Design the half-ring that holds a wrist camera's mount on a robot gripper's round housing, 61 mm in diameter. Measured from the wrist's output face, the mount's own half-ring covers the housing from 24 to 40 mm and ends 0.75 mm short of the housing's centre plane; its two ears have 3.4 mm holes at 32 mm height, 36.5 mm either side of the axis, with the screw heads seated 5 mm from that plane. The same part must press a 5.2 mm cable against the housing where it runs round it at 15 mm height, 62° from one ear, while the arm swings camera and mount, together under 0.1 kg; 100 are needed a year.

The clamp must grip a smooth cylinder, so this half also stops 0.75 mm short of the centre plane. The 1.5 mm gap lets the screws pull the ring tight before the ears meet.

The ring is 2.5 mm thick and 16 mm high, matching the mount. Its ears are 8.25 mm thick with 2.3 mm holes, so 13 mm tapping screws bite about 7 mm and no inserts are needed.

A claw 6 mm wide reaches down from the ring to the cable. Its groove leaves 5.0 mm from the housing for the 5.2 mm cable, and that 0.2 mm of squeeze holds it without a tie. The claw has 2.5 mm of material outside and below the groove, and a sloping back that runs up the ring.

PA12 printed in powder makes ring, ears and hooked claw in one piece, with no tool for 100 a year.

The part in CadQuery (millimetres):

```python
"""Camera strap."""

import cadquery as cq

SMALL_L = 46
SMALL_SOCKETS = [(0, 12 - SMALL_L), (0, 5 - SMALL_L)]
ROLL_TIE_ANGLE = -62
HOUSING_D = 61
GRIP_Z = 56
COLLAR_Z0, COLLAR_Z1, COLLAR_D, COLLAR_EAR, COLLAR_SCREW = 24, 40, 66, 40, 36.5
WRIST_LEAD_D = 5.2
CABLE_SQUEEZE = 0.2

COLLAR_MID, COLLAR_GAP, COLLAR_LUG = (COLLAR_Z0 + COLLAR_Z1) / 2, 0.75, 5
COLLAR_SCREWS = [(-COLLAR_SCREW, COLLAR_MID), (COLLAR_SCREW, COLLAR_MID)]
CLAW_Z, CLAW_W, CLAW_WALL = GRIP_Z + SMALL_SOCKETS[1][1], 6, 2.5


def collar(s, lug):
    """Half of the clamp ring round the gripper's housing."""
    height = COLLAR_Z1 - COLLAR_Z0
    plane = cq.Workplane("XY", origin=(0, 0, COLLAR_Z0))
    ears = plane.rect(2 * COLLAR_EAR, 2 * lug).extrude(height).edges("|Z").fillet(1)
    bore = plane.circle(HOUSING_D / 2).extrude(height)
    other_half = (
        plane.center(0, s * (COLLAR_GAP - COLLAR_EAR))
        .rect(3 * COLLAR_EAR, 2 * COLLAR_EAR)
        .extrude(height)
    )
    return plane.circle(COLLAR_D / 2).extrude(height).union(ears).cut(bore).cut(other_half)


# this claw presses the lead onto the housing
grip = WRIST_LEAD_D - CABLE_SQUEEZE
r0, r1, z0 = HOUSING_D / 2 + 0.3, HOUSING_D / 2 + grip + CLAW_WALL, CLAW_Z - WRIST_LEAD_D / 2 - CLAW_WALL
lead = (
    cq.Workplane("XZ")
    .center(HOUSING_D / 2, CLAW_Z)
    .slot2D(2 * grip, WRIST_LEAD_D)
    .extrude(CLAW_W, both=True)
)
claw = (
    cq.Workplane("XZ")
    .polyline([(r0, z0), (r1, z0), (r1, COLLAR_Z0), (r0, COLLAR_Z1)])
    .close()
    .extrude(CLAW_W / 2, both=True)
    .cut(lead)
    .rotate((0, 0, 0), (0, 0, 1), ROLL_TIE_ANGLE)
)

screws = cq.Workplane("XZ").pushPoints(COLLAR_SCREWS).circle(2.3 / 2).extrude(2 * COLLAR_LUG)

result = collar(-1, 2 * COLLAR_LUG - 1).union(claw).cut(screws)
```
